This part hangs an electric motor under a heated chamber, in line with a magnetic coupling. Datum: the spindle axis and the chamber's flat underside.

The underside has M4 threads at x ±78, y ±25. The motor's mounting face must lie 28 mm below it, shaft up. The motor is 84 mm in diameter and weighs 1.2 kg. It has four M4 threads on radius 33 and a centring boss 22 mm in diameter and 2 mm high. Keep clear of a plate of radius 63 fixed to the underside, a magnet disc of radius 28 turning below that plate, and a heater ring that starts at radius 101.5.

The magnets pull the motor up with about 47 N, across 6 mm and through the fixed plate. The disc turns 1.5 mm below that plate, and this air gap must stay open. Torque is at most 0.55 N m. The air is warm and dry. Yearly quantity: 1,000.

A hat-shaped strip does the job: a flat plate for the motor, two upright walls and two feet turned outwards. It is laser cut from 2 mm galvanised steel and bent four times, so it needs no tool of its own and no paint.

The walls stand 66 mm from the axis, 3 mm outside the fixed plate. The feet end at 86 mm, and their corners stay about 6 mm inside the heater ring.

The air gap sets the stiffness. Taken as a simple strip 84 mm wide over a 132 mm span, the plate bends 47 × 132³ / (48 × 210,000 × 56) = 0.19 mm, a small part of 1.5 mm. The bolted motor stiffens it further.

A 22.2 mm hole fits the motor's boss and centres it. The screw holes are 4.5 mm, so the boss, not the screws, sets the position.

The model, in CadQuery:

```python
"""Motor bracket. The origin lies on the spindle axis, 120 mm below the chamber's underside; z points up."""

from math import cos, radians, sin
import cadquery as cq

UNDER = 120
MOTOR_Z = 92
STAND_T = 2  # sheet; every bend's inner radius is one thickness
MOTOR_WALL = 66


def ring(r, count, start=0):
    return [(r * cos(radians(start + 360 * k / count)), r * sin(radians(start + 360 * k / count))) for k in range(count)]


MOTOR_SCREWS = ring(33, 4, 45)
HANGER_SCREWS = [(x, y) for x in (-78, 78) for y in (-25, 25)]

t, half = STAND_T, MOTOR_WALL - STAND_T
shoulder = MOTOR_WALL + 2 * t  # where the hanger's flat begins

bracket = (
    cq.Workplane("XZ")
    .moveTo(0, MOTOR_Z)
    .lineTo(half, MOTOR_Z)
    .tangentArcPoint((MOTOR_WALL + t, MOTOR_Z + 2 * t), relative=False)
    .lineTo(MOTOR_WALL + t, UNDER - 2 * t)
    .tangentArcPoint((shoulder, UNDER - t), relative=False)
    .lineTo(shoulder + 16, UNDER - t)
    .lineTo(shoulder + 16, UNDER)
    .lineTo(shoulder, UNDER)
    .tangentArcPoint((MOTOR_WALL, UNDER - 2 * t), relative=False)
    .lineTo(MOTOR_WALL, MOTOR_Z + 2 * t)
    .tangentArcPoint((half, MOTOR_Z + t), relative=False)
    .lineTo(0, MOTOR_Z + t)
    .close()
    .extrude(84 / 2, both=True)
    .mirror("YZ", union=True)
)

motor_plane = cq.Workplane("XY", origin=(0, 0, MOTOR_Z))
bracket = bracket.cut(motor_plane.circle(11.1).extrude(t))
bracket = bracket.cut(motor_plane.pushPoints(MOTOR_SCREWS).circle(2.25).extrude(t))

hanger_plane = cq.Workplane("XY", origin=(0, 0, UNDER))
bracket = bracket.cut(hanger_plane.pushPoints(HANGER_SCREWS).circle(2.25).extrude(-2 * t))

result = bracket
```
